Each tail boom of a drone is a 40 mm aluminium tube inside a thin fairing, and the fairing's front end must be held round and centred on the tube. At this station the fairing is 61.9 mm across outside and 1.5 mm thick, tapering by less than 0.1 mm over the length of a narrow support. The tube carries the tail's loads; the support only shares the pull of about 0.45 kg of fairing and fin skin under a 60 m/s² catapult launch, and 80 are needed a year.

27 N is the whole pull at launch (0.45 × 60), so bond area and roundness matter more than strength. A flat ring of 4 mm birch plywood, cut by laser, gives both, and epoxy holds well on its edges.

The outside is 58.6 mm, which leaves 0.15 mm a side for adhesive under the fairing. The bore is 40.2 mm, so the ring slides along the tube to its place before it is bonded. Between them stands a solid band 9.2 mm wide; lightening holes would save next to nothing.

The outer edge offers π × 58.6 × 4 = 736 mm² of bond, or 0.04 MPa if this ring took the full 27 N. Since the taper over 4 mm is so slight, the edge stays square as the laser leaves it.

CAD program (CadQuery, mm):

```python
"""Front boom ring."""

import cadquery as cq

BOND = 0.15  # epoxy line between a skin and what it lies on
THIN_PLY = 4
SKIN = 1.5
BOOM_START = 1490
BOOM_FRONT_R = 31
BOOM_R = 26
BOOM_TAPER_END = 2100
BOOM_TUBE_D = 40
BOOM_RINGS = (1496, 1800, 2120, 2335)


def boom_radius(x):
    return max(BOOM_FRONT_R + (BOOM_R - BOOM_FRONT_R) * (x - BOOM_START) / (BOOM_TAPER_END - BOOM_START), BOOM_R)


x = BOOM_RINGS[0]

result = (
    cq.Workplane("XY")
    .circle(round(2 * (boom_radius(x) - SKIN - BOND), 1) / 2)
    .circle((BOOM_TUBE_D + 0.2) / 2)
    .extrude(THIN_PLY / 2, both=True)
)
```
